On a leg trainer, two square tubes slide in fixed guides to suit the patient's size, and one of these parts locks each tube at its chosen hole. Everything lies on one cross axis, measured outward from the inner face of the sliding tube's inner wall. That wall is 1.2 mm thick with a 6.4 mm hole. The tube's outer wall, also 1.2 mm, ends at 20.8 mm and has a 10.5 mm hole. The guide's outer wall ends at 22.6 mm and the painted hood at 24.3 mm, both with 12 mm holes, and a moving bar sweeps past at 28.8 mm. Inward, the tube lies against the guide's inner wall, which runs from 1.2 to 2.4 mm below the datum and has an 8 mm hole for the collar of an M6 weld nut; the nut has its thread from 1.7 to 7.4 mm below the datum. The tube must not be squeezed, or it jams in its guide. It sees up to 450 N endwise. Staff turn the part with a 4 mm hexagon key; we need 3,000 a year.

A normal head would bear on the tube's outer wall and press the hollow section together. So the head itself becomes a 10 mm plug, 24 mm long, that passes the 10.5 mm hole and bears on the inner wall, where there is only metal against metal up to the nut. It ends 0.3 mm below the hood's face, well clear of the moving bar.

Hand-tight at about 7 N m, the M6 thread pulls 7 / (0.2 × 0.006) = 5.8 kN. The bearing ring, 9.6 mm outside and 6.4 mm inside, then sees 144 MPa. At a friction of 0.15 the joint holds 870 N against the 450 N asked.

The threaded end is 10 mm long and passes right through the nut. With the thread cut up to the head, a usual run-out of up to 2.5 mm would bind in the nut, which begins at 1.7 mm, before the head bears on the wall. So the thread ends in an undercut right under the head, 1.5 mm wide and 4.5 mm in diameter, which stops 0.2 mm short of the nut; its corners are rounded to 0.4 mm. There the pull of 5.8 kN gives 367 MPa, and half the 7 N m gives 196 MPa in twist: together √(367² + 3 × 196²) = 500 MPa, where cold-drawn C45 of this size yields at 565 MPa or more. I turn the screw from 10 mm bright cold-drawn C45 bar, drill a 4.2 mm pilot 5 mm deep and broach the socket 4 mm deep, which leaves room for the chips. It is zinc plated.

The part in CadQuery (millimetres):

```python
"""Hip screw. Its long head reaches through the hip slide and clamps the inner wall alone, so that the tube is not squeezed. It bears at z = 0."""

import math
import cadquery as cq

LOCK_D = 6
LOCK_L = 10
HIP_HEAD_D = 10
HIP_HEAD_L = 24
HIP_HEAD_EDGE, HIP_SEAT_EDGE, HIP_TIP_EDGE = 0.8, 0.2, 0.7
HIP_UNDERCUT = (4.5, 1.5, 0.4)  # diameter, width and corner radius; the thread ends here, short of the nut at 1.7
HIP_SOCKET, HIP_PILOT, DRILL_POINT = (4.05, 4), (4.2, 5), 140  # size and depth, for a 4 mm ISO 2936 key
HIP_PILOT_POINT = HIP_PILOT[0] / 2 / math.tan(math.radians(DRILL_POINT / 2))


def hexagon(flats, low, high):
    return (
        cq.Workplane("XY")
        .workplane(offset=low)
        .polygon(6, flats / math.cos(math.pi / 6))
        .extrude(high - low)
    )


head = (
    cq.Workplane("XY")
    .circle(HIP_HEAD_D / 2)
    .extrude(HIP_HEAD_L)
    .faces(">Z")
    .edges()
    .chamfer(HIP_HEAD_EDGE)
    .faces("<Z")
    .edges()
    .chamfer(HIP_SEAT_EDGE)
)
undercut = cq.Workplane("XY").circle(HIP_UNDERCUT[0] / 2).extrude(-HIP_UNDERCUT[1])
thread = (
    cq.Workplane("XY")
    .workplane(offset=-LOCK_L)
    .circle(LOCK_D / 2)
    .extrude(LOCK_L - HIP_UNDERCUT[1])
)
pilot = (
    cq.Workplane("XZ")
    .polyline(
        [
            (0, HIP_HEAD_L),
            (HIP_PILOT[0] / 2, HIP_HEAD_L),
            (HIP_PILOT[0] / 2, HIP_HEAD_L - HIP_PILOT[1]),
            (0, HIP_HEAD_L - HIP_PILOT[1] - HIP_PILOT_POINT),
        ]
    )
    .close()
    .revolve(360, (0, 0, 0), (0, 1, 0))
)

screw = (
    head.union(undercut)
    .union(thread)
    .edges(cq.selectors.RadiusNthSelector(0))
    .fillet(HIP_UNDERCUT[2])
    .faces("<Z")
    .edges()
    .chamfer(HIP_TIP_EDGE)
    .cut(pilot)
    .cut(hexagon(HIP_SOCKET[0], HIP_HEAD_L - HIP_SOCKET[1], HIP_HEAD_L))
)

result = screw
```
